Two compression springs hold an outdoor disconnector's cross shaft past centre, open or closed, and each pushes on an arm of this kind, so 1,200 are needed a year. The shaft is 24.9 mm thick, with a 6 mm cross hole 61° from the arm's line, and turns 45° to each side of the line to the spring's pivot, 192 mm away. The spring's rod ends in an eye 9.5 mm thick that reaches 13 mm from the axis of a 10 mm pin with 22.7 mm between head and clip; the spring, 130 mm long when free and of 9 N/mm, fills all but 59 mm of the distance from pin to pivot, pushes with up to 430 N, and should hold the shaft with about 11 N·m at both ends.

The arm's length sets the holding torque. With 50 mm from shaft to pin, the pin stands 160 mm from the pivot at both ends of the turn. The spring is then 101 mm long and gives 9 N/mm x 29 mm = 260 N, on a lever of 42 mm: 11 N·m.

A fork holds the rod's eye from both sides, so the push does not bend the arm sideways. Its cheeks are 6 mm thick and 10.5 mm apart, which leaves 0.5 mm beside each face of the eye and makes the fork 22.5 mm wide, 0.2 mm less than the pin's grip. Casting and powder can add more than that, so round the pin's holes the cheeks' outer faces must be milled to at most 22.3 mm over both before they are coated: with 0.1 mm of powder on each they then measure 22.5 mm, and no steel is left bare to rust under head and clip. Hub and web end 21 mm or more short of the pin, clear of the turning eye.

Cheeks, web and hub are one lost-wax steel casting, which needs no welded joints at 1,200 a year. A 6 mm spring pin through hub and shaft carries the torque, at most 11.5 N·m / 25 mm = 460 N at each side. Powder coating protects the outside.

CAD program (OpenSCAD, mm):

```openscad
// Toggle arm.

$fn = 96;
eps = 0.01;

LEAN = 30;  // slope of the frame; "along" runs up this slope and "above" square to it, both from the whole switchgear's origin, as SHAFT is; the arm itself is drawn from the shaft's axis
DECK_ABOVE = 344;
SHAFT = [-225, 225];
SHAFT_D = 25;
SHAFT_TURN = 90;
ARM_T = 6;
FORK_GAP = 10.5;
ARM_WAY = 225;  // of the pins at the shaft's ends; this arm's spring pin is square to them
ARM_ROOT_R = 17;
ARM_TIP_R = 11;
ARM_HUB_D = 30;
ARM_WEB_T = 5;
CAST_R = 1;
HUB_PIN_D = 6;
PINS_WAY = ARM_WAY - 90;
BUSH_D = 35;
TOGGLE_R = 50;
TRUNNION_ALONG = -274;
TRUNNION_DROP = 33;
TRUNNION = beside([0, 0], LEAN, TRUNNION_ALONG, DECK_ABOVE - TRUNNION_DROP);
TOGGLE_WAY = heading(SHAFT, TRUNNION) + SHAFT_TURN / 2;
PIN_D = 10;

function polar(centre, radius, angle) = centre + radius * [cos(angle), sin(angle)];

function heading(a, b) = atan2(b[1] - a[1], b[0] - a[0]);

function beside(origin, angle, along, across) =
    polar(polar(origin, angle = angle, radius = along), across, angle + 90);

// Two round ends and their tangents.
module arm(a, radius_a, b, radius_b) {
    hull() {
        translate(a) circle(radius_a);
        translate(b) circle(radius_b);
    }
}

// Holes for spring pins across the z axis of the hub.
module cross_holes(d, way, heights) {
    for (z = heights)
        translate([0, 0, z])
            rotate([0, 0, way])
                rotate([0, 90, 0])
                    cylinder(d = d, h = 2 * BUSH_D, center = true);
}

module arm_cheeks(reach, thickness) {
    for (z = [FORK_GAP / 2, -FORK_GAP / 2 - thickness])
        translate([0, 0, z])
            linear_extrude(thickness)
                arm([0, 0], ARM_ROOT_R, [reach, 0], ARM_TIP_R);
}

// Half section between the cheeks. Its ends widen by the casting radius, or narrow if flare is -1.
module gap_section(r, flare = 1) {
    h = FORK_GAP / 2;
    arc = [for (a = [0 : 7.5 : 90])
        [r + flare * CAST_R * (1 - sin(a)), h - CAST_R * (1 - cos(a))]];
    last = len(arc) - 1;
    polygon(concat(
        [[0, -h - eps], [r + flare * CAST_R, -h - eps]],
        [for (p = arc) [p[0], -p[1]]],
        [for (i = [last : -1 : 0]) arc[i]],
        [[r + flare * CAST_R, h + eps], [0, h + eps]]
    ));
}

// Hub and web, with rounded inside corners between them and along the cheeks.
module waist(length) {
    blend_r = 3 * CAST_R;
    blend_y = ARM_WEB_T / 2 + blend_r;
    blend_x = sqrt(pow(ARM_HUB_D / 2 + blend_r, 2) - pow(blend_y, 2));

    rotate_extrude() gap_section(ARM_HUB_D / 2);

    rotate([90, 0, 90])
        linear_extrude(length) {
            gap_section(ARM_WEB_T / 2);
            mirror([1, 0]) gap_section(ARM_WEB_T / 2);
        }
    translate([length, 0, 0])
        rotate_extrude() gap_section(ARM_WEB_T / 2);

    difference() {
        linear_extrude(FORK_GAP + eps, center = true)
            polygon([[0, 0], [blend_x, -blend_y], [blend_x, blend_y]]);
        for (y = [-blend_y, blend_y])
            translate([blend_x, y, 0])
                rotate_extrude() gap_section(blend_r, -1);
    }
}

// Two cheeks, a web and a hub in one casting. It lies toward +x, which points this way on the cross shaft.
module forked_arm(reach, throat, way) {
    through = FORK_GAP + 2 * ARM_T + 2;
    difference() {
        union() {
            waist(reach - throat);
            arm_cheeks(reach, ARM_T);
        }
        cylinder(d = SHAFT_D, h = through, center = true);
        translate([reach, 0, 0])
            cylinder(d = PIN_D, h = through, center = true);
        cross_holes(HUB_PIN_D, PINS_WAY - way, [0]);
    }
}

forked_arm(TOGGLE_R, TOGGLE_R / 2, TOGGLE_WAY);
```
